Under a drone's wing runs a boom tube, and a landing leg stands below it. We need the front fairing that fills the gap between tube and wing and gives the leg its seat.
- Datum: the tube's axis, y forward; mm.
- The tube is 50 outside and may be bonded to.
- The wing's underside lies 28 above the axis at y 0, and its leading edge 41 above at y 119. The boom comes off, so the fairing may not stick to the wing.
- A clamp round the tube at y 45 is 10 long, 55 across, with a head 44 wide up to the wing. An electrical plug sits on the tube at y −50, where a rear fairing takes over.
- The leg is bonded below, y 41 to 171. A 12 x 10 tube inside it pushes up at y 96 with 480 N on a hard landing.
- Rain and sun.
- 150 a year.

This fairing is thin where it only guides air and solid where the leg pushes. Sintered PA12 gives both in one piece without a tool.

It slides over the tube on a 50.34 mm bore, which leaves a glue line. Outside it is 59 mm wide, with 1.5 mm walls, so the 55 mm clamp passes inside with 0.5 mm to spare on each side. The hollow is open to the rear and toward the wing, which makes room for the plug and lets the powder out.

Over the leg, from y 56 forward, the underside is solid, about 4 mm between tube and leg. The leg's tube is cut square, and the round underside falls away from it by 0.6 mm at its sides, so its end must be bedded in the leg's glue. It then presses there on 34.6 mm²: 480 / 34.6 = 14 MPa, well within what PA12 bears. Ahead of y 105 the whole section is solid and tapers down onto the tube at y 215.

The top follows the wing's underside with a 0.3 mm gap, so the boom comes away cleanly. Rain can creep in through that gap, and a closed underside would hold it round the tube. So a 5 mm hole drains the hollow at y 0, where its floor is lowest and clear of the clamp and the leg. Water from ahead of the clamp seeps back through the 0.5 mm under it, though about 1 ml can stay in the short pocket between clamp and sole.

CAD program (FreeCAD, mm):

```python
"""Right front saddle."""

import math
import FreeCAD as App
import Part
from FreeCAD import Vector

SEAM = 0.05
TUBE_BOND = 0.17
DRAFT = math.tan(math.radians(2))
EDGE = 1.15  # half the trailing edge's thickness
WING_Z, ROOT_X = 314, 150
WING = {
    "lead": (ROOT_X, 158, -0.093), "trail": (0, -222, 0),  # (x, y there, slope)
    1: (0.19, 0.32, (0.20, 0.80, 0.118, 0.048)),  # aerofoil
    -1: (0.052, 0.62, (0.16, 0.94, 0.045, 0.027))}
BOOM_X = 565
BOOM_Z = 273
BOOM_D = 50
ROTOR_Y = 540
POD_NECK = 95  # from the rotor's axis to the end of the boom tube
SADDLE_ROWS = [(215, 26.4, -26.4, 26.4, 2), (185, 27.5, -27.5, 28, 2), (155, 29, -29, 33, 2.2), (125, 29.5, -29.5, 40, 2.6),
               (80, 29.5, -29.5, 44, 4), (0, 29.5, -29.5, 44, 5), (-110, 29.5, -29.5, 46, 5), (-170, 29, -29, 46, 4),
               (-215, 28, -28, 41, 2.6), (-245, 27.2, -27.2, 30, 2.1), (-270, 26.4, -26.4, 26.4, 2)]
SADDLE_WALL, SADDLE_HOLLOW, SADDLE_SOLE = 1.5, (-195, 105), (56, -12)  # it is solid ahead of this y and under this z, over the leg
SADDLE_DRAIN_D, SADDLE_DRAIN_Y = 5, 0  # lets out the rain that creeps in under the wing; clear of the clamp and the leg
BOOM_PLUG_Y = -50


def smooth(xs, values, x):
    """The value at x on a cubic through the given ones that never overshoots them."""
    rates = [(b - a) / (q - p) for a, b, p, q in zip(values, values[1:], xs, xs[1:])]
    slopes = [rates[0], *(2 * p * q / (p + q) if p * q > 0 else 0 for p, q in zip(rates, rates[1:])), rates[-1]]
    k = max([0] + [i for i in range(len(rates)) if xs[i] <= x])
    step = xs[k + 1] - xs[k]
    t = (x - xs[k]) / step
    return ((1 + 2 * t) * (1 - t) ** 2 * values[k] + t * (1 - t) ** 2 * step * slopes[k]
            + t * t * (3 - 2 * t) * values[k + 1] + t * t * (t - 1) * step * slopes[k + 1])


def spread(rows, count, bunch=0.8):
    """Rows along their outline, closer together toward both ends, which keeps a loft fair."""
    run = [0]
    for a, b in zip(rows, rows[1:]):
        run.append(run[-1] + math.dist(a[:3], b[:3]))
    shares = [(1 - bunch) * t + bunch * math.sin(math.pi * t / 2) ** 2 for t in (k / (count - 1) for k in range(count))]
    return [[smooth(run, column, run[-1] * share) for column in zip(*rows)] for share in shares]


def spline(points):
    curve = Part.BSplineCurve()
    curve.interpolate(Points=points, Parameters=[float(k) for k in range(len(points))])
    return curve.toShape()


def clamped_spline(points, start, end):
    """A cubic spline through evenly timed points, with these exact derivatives at its ends."""
    last = len(points) - 1
    rates = [start] + [Vector() for _ in points[1:-1]] + [end]
    for _ in range(40):  # each sweep cuts the error at least by half
        for i in range(1, last):
            rates[i] = ((points[i + 1] - points[i - 1]) * 3 - rates[i - 1] - rates[i + 1]) * 0.25
    after = [p + r * (1 / 3) for p, r in zip(points, rates)]
    before = [p - r * (1 / 3) for p, r in zip(points, rates)]
    poles = [points[0], after[0]]
    poles += [after[i] * 2 - before[i + 1] for i in range(1, last)]
    poles += [before[last], points[last]]
    curve = Part.BSplineCurve()
    curve.buildFromPolesMultsKnots(poles, [4] + [1] * (last - 1) + [4], [float(k) for k in range(last + 1)], False, 3)
    return curve.toShape()


def swell(turn, fullness):
    """The point of the unit superellipse in that direction."""
    c, s = math.cos(turn), math.sin(turn)
    radius = (abs(c) ** fullness + abs(s) ** fullness) ** (-1 / fullness)
    return radius * c, radius * s


def edge_y(panel, edge, x):
    start, y, slope = panel[edge]
    return y + (x - start) * slope


def flank(panel, side, x, inset=0.0, cut=0.0):
    """The upper (side 1) or lower (-1) flank at x as (y, z): the trailing edge less cut, the end of the straight, then the nose."""
    slope, straight, (handle, crest, height, nose) = panel[side]
    trail = edge_y(panel, "trail", x)
    chord = edge_y(panel, "lead", x) - trail
    poles = [Vector(u * chord, EDGE + slope * u * chord, 0) for u in (straight, straight + handle)]
    poles += [Vector(crest * chord, height * chord, 0), Vector(chord * (1 - DRAFT * nose), nose * chord, 0), Vector(chord, 0, 0)]
    curve = Part.BezierCurve()
    curve.setPoles(poles)
    spots = [(Vector(cut, EDGE + slope * cut, 0), Vector(1, slope, 0))]
    spots += [curve.getD1(math.sin(k * math.pi / 30) * 0.5 + k / 30) for k in range(16)]
    points = [p + Vector(way.y, -way.x, 0).normalize() * inset for p, way in spots]
    return [(trail + p.x, side * p.y) for p in points[:-1]] + [(trail + points[-1].x, 0)]


def slab(x=(-2000, 2000), y=(-2000, 2000), z=(-2000, 2000)):
    """The room between these limits."""
    return Part.makeBox(x[1] - x[0], y[1] - y[0], z[1] - z[0], Vector(x[0], y[0], z[0]))


def over_boom():
    """The wing's underside and all above it, in the boom's frame."""
    rims = []
    for x in (-BOOM_D, BOOM_D):
        low = [Vector(x, y, z + WING_Z - BOOM_Z) for y, z in flank(WING, -1, BOOM_X + x, -0.3, cut=-0.3)]
        up = Vector(0, 0, BOOM_D)
        rims.append(Part.Wire([Part.makeLine(low[0], low[1]), spline(low[1:]),
                               *Part.makePolygon([low[-1], low[-1] + up, low[0] + up, low[0]]).Edges]))
    return Part.makeLoft(rims, True, True)


def ring(y, half, keel, crown, above, below):
    """A closed section across y; above and below are the fullness of its halves."""
    points = [swell(math.radians(a), above if a > 0 else below) for a in range(-90, 91, 15)]
    pace = Vector(half * math.radians(15), 0, 0)
    return Part.Wire([clamped_spline([Vector(way * half * u, y, v * (crown if v > 0 else -keel)) for u, v in points[::way]],
                                     pace * way, pace * -way) for way in (1, -1)])


def saddle_body(inset=0.0):
    rings = [ring(y, half - inset, keel + inset, crown - inset, n, 2) for y, half, keel, crown, n in spread(SADDLE_ROWS, 26)]
    return Part.makeLoft(rings, True, False, False, 8)


BOOM_L = 2 * (ROTOR_Y - POD_NECK)
BOOM_SEAT_R = BOOM_D / 2 + TUBE_BOND


def make_saddle(way):
    """The front (1) or rear (-1) fairing between boom and wing."""
    room = slab(y=SADDLE_HOLLOW).cut(slab(y=(SADDLE_SOLE[0], BOOM_L), z=(-BOOM_D, SADDLE_SOLE[1])))
    saddle = saddle_body().cut(saddle_body(SADDLE_WALL).common(room))
    saddle = saddle.common(slab(y=sorted((BOOM_PLUG_Y + way * SEAM, way * BOOM_L))))
    saddle = saddle.cut(over_boom())
    saddle = saddle.cut(Part.makeCylinder(BOOM_SEAT_R, BOOM_L, Vector(0, -BOOM_L / 2, 0), Vector(0, 1, 0)))
    return saddle.cut(Part.makeCylinder(SADDLE_DRAIN_D / 2, BOOM_D, Vector(0, SADDLE_DRAIN_Y, -BOOM_D)))


result = make_saddle(1)
Part.show(result)
```
